Roll control of a 2.5 m drone comes from a narrow surface at the rear of each wing. This part is its outer skin; a rigid foam wedge is bonded inside.

- The bay in the wing is 494 mm long. From hinge line to trailing edge: 40 mm.
- The wing is 11.3 mm thick at the hinge at the inner end and 11.0 at the outer end; its trailing edge is about 1 mm thick.
- The hinge is a tape 14 mm wide and 0.3 mm thick, just under the upper surface. Half of it is bonded under this skin's front edge.
- Travel: 28° down, 22° up. A fixed wall stands 0.6 mm ahead of the hinge line, from the wing's lower skin up to the tape. The edges of the wing's upper and lower skins come closer, to 0.4 mm ahead of the hinge line.
- Hinge moment: 0.1 N m.
- A control horn is bonded underneath.
- White outside. 200 a year, for left and right wings.

The wing's thickness at the hinge changes by less than 0.4 mm over the whole length. I therefore give the surface one constant section, taken at its middle. That makes it a prism: a flat ABS blank cut on the laser and folded warm, with no forming tool. Being symmetrical end to end, the same piece fits both wings.

The sheet is 0.5 mm, since the foam inside keeps it from buckling under a small hinge moment. Two folds of 1 mm outside radius make three flats: top, bottom and a sloping nose. One fold is the trailing edge. At 2 mm it is thicker than the wing's, because I don't want to crease the sheet more sharply.

The nose slopes back by 32°. When the surface swings 28° down its lower front moves toward the fixed wall, and 4° remain. The front stays open just under the top edge, where the tape comes in.

At 492 mm it has 1 mm free at each end.

The model, in FreeCAD:

```python
"""Aileron."""

import math
import FreeCAD as App
import Part
from FreeCAD import Vector


class Panel:
    """A straight-tapered flying surface in its own frame: y from the root outward, the chord in z = 0."""
    def __init__(self, root, outer, span, thick, camber, lining, edge, flap):
        self.root = root  # leading and trailing edge at y = 0
        self.outer = outer  # the same at y = span
        self.span = span
        self.thick = thick  # NACA four-digit section
        self.camber = camber
        self.lining = lining  # wall and bond line: ribs lie so far under the outer face
        self.edge = edge  # half the thickness of the trailing edge, where the skins meet on their bond line
        self.flap = flap  # from y, to y, chord


WING = Panel(root=(112, -180), outer=(26, -154), span=1050, thick=0.12, camber=0.03, lining=0.6, edge=0.5, flap=(520, 1012, 40))
HINGE_GAP = 0.4
FLAP_BEVEL = 32
FLAP_WALL = 0.5
FOLD_R = 1
STRIP = (14, 0.3)  # the hinge: aramid tape under the upper skins


def edges_at(panel, y):
    return [a + (b - a) * y / panel.span for a, b in zip(panel.root, panel.outer)]


def naca(t):
    """Half thickness of the four-digit section of thickness 1, at the share t of its chord."""
    return 5 * (0.2969 * math.sqrt(t) - 0.126 * t - 0.3516 * t ** 2 + 0.2843 * t ** 3 - 0.1036 * t ** 4)


def foil_z(panel, t, chord, side):
    return chord * (panel.camber * (1 - ((t - 0.4) / (0.4 if t < 0.4 else 0.6)) ** 2) + side * panel.thick * naca(t)) + side * panel.edge * t


def skin_z(panel, x, y, side=1):
    lead, trail = edges_at(panel, y)
    return foil_z(panel, (lead - x) / (lead - trail), lead - trail, side)


def hinge_point(panel, y):
    """In the middle of the hinge tape."""
    x = edges_at(panel, y)[1] + panel.flap[2]
    return Vector(x, y, skin_z(panel, x, y) - panel.lining - STRIP[1] / 2)


def flap_length(panel):
    return panel.flap[1] - panel.flap[0]


def flap_middle(panel):
    inner, outer = (hinge_point(panel, y) for y in panel.flap[:2])
    along = (outer - inner).normalize()
    return inner + along * (flap_length(panel) / 2)


def turned(vector, angle):
    return App.Rotation(Vector(0, 0, 1), angle).multVec(vector)


def flap_outline(panel):
    """Corners (x, z) of a control surface's section: at the hinge, where its round trailing edge begins and ends, at the heel, and atop its nose, which is bevelled for the down travel."""
    top, radius = flap_middle(panel), FOLD_R
    z = lambda x, side: round(skin_z(panel, top.x + x, top.y, side) - top.z, 1)
    rear, nose = radius - panel.flap[2], Vector(-HINGE_GAP, -2 * STRIP[1], 0)
    centre = Vector(rear, (z(rear, 1) + z(rear, -1)) / 2, 0)
    front = Vector(-HINGE_GAP, STRIP[1] / 2 + FLAP_WALL, 0)
    heel = Vector(nose.x - (nose.y - z(-6, -1)) * math.tan(math.radians(FLAP_BEVEL)), z(-6, -1), 0)

    def touch(point, side):
        angle = side * math.degrees(math.acos(radius / (point - centre).Length))
        return centre + turned((point - centre).normalize(), angle) * radius

    return [front, touch(front, 1), touch(heel, -1), heel, nose]


def flap_folds(panel):
    """Along the outside of its skin: the three flats, and the angle and radius of the two folds between them."""
    front, upper, lower, heel, nose = flap_outline(panel)
    top, bottom, bevel = upper - front, heel - lower, nose - heel
    edge_turn, heel_turn = math.degrees(top.getAngle(bottom)), math.degrees(bottom.getAngle(bevel))
    short = FOLD_R * math.tan(math.radians(heel_turn / 2))
    return [top.Length, bottom.Length - short, bevel.Length - short], [(edge_turn, FOLD_R), (heel_turn, FOLD_R)]


panel = WING

(front, upper, *_), (flats, folds) = flap_outline(panel), flap_folds(panel)
edges, ends = [], []
for inset in (0, FLAP_WALL):
    direction = (upper - front).normalize()
    start = front + turned(direction, 90) * inset
    point = start + direction * flats[0]
    edges.append(Part.LineSegment(start, point).toShape())
    for (angle, radius), flat in zip(folds, flats[1:]):
        centre = point + turned(direction, 90) * (radius - inset)
        middle = centre + turned(point - centre, angle / 2)
        fold_end = centre + turned(point - centre, angle)
        edges.append(Part.Arc(point, middle, fold_end).toShape())
        direction = turned(direction, angle)
        point = fold_end + direction * flat
        edges.append(Part.LineSegment(fold_end, point).toShape())
    ends.append((start, point))
for outside, inside in zip(*ends):
    edges.append(Part.LineSegment(outside, inside).toShape())

# The section is drawn in XY and stood up into XZ
length = flap_length(panel)
section = Part.Face(Part.Wire(Part.sortEdges(edges)[0]))
surface = section.translated(Vector(0, 0, -length / 2)).extrude(Vector(0, 0, length))

result = surface.rotated(Vector(0, 0, 0), Vector(1, 0, 0), 90)
Part.show(result)
```
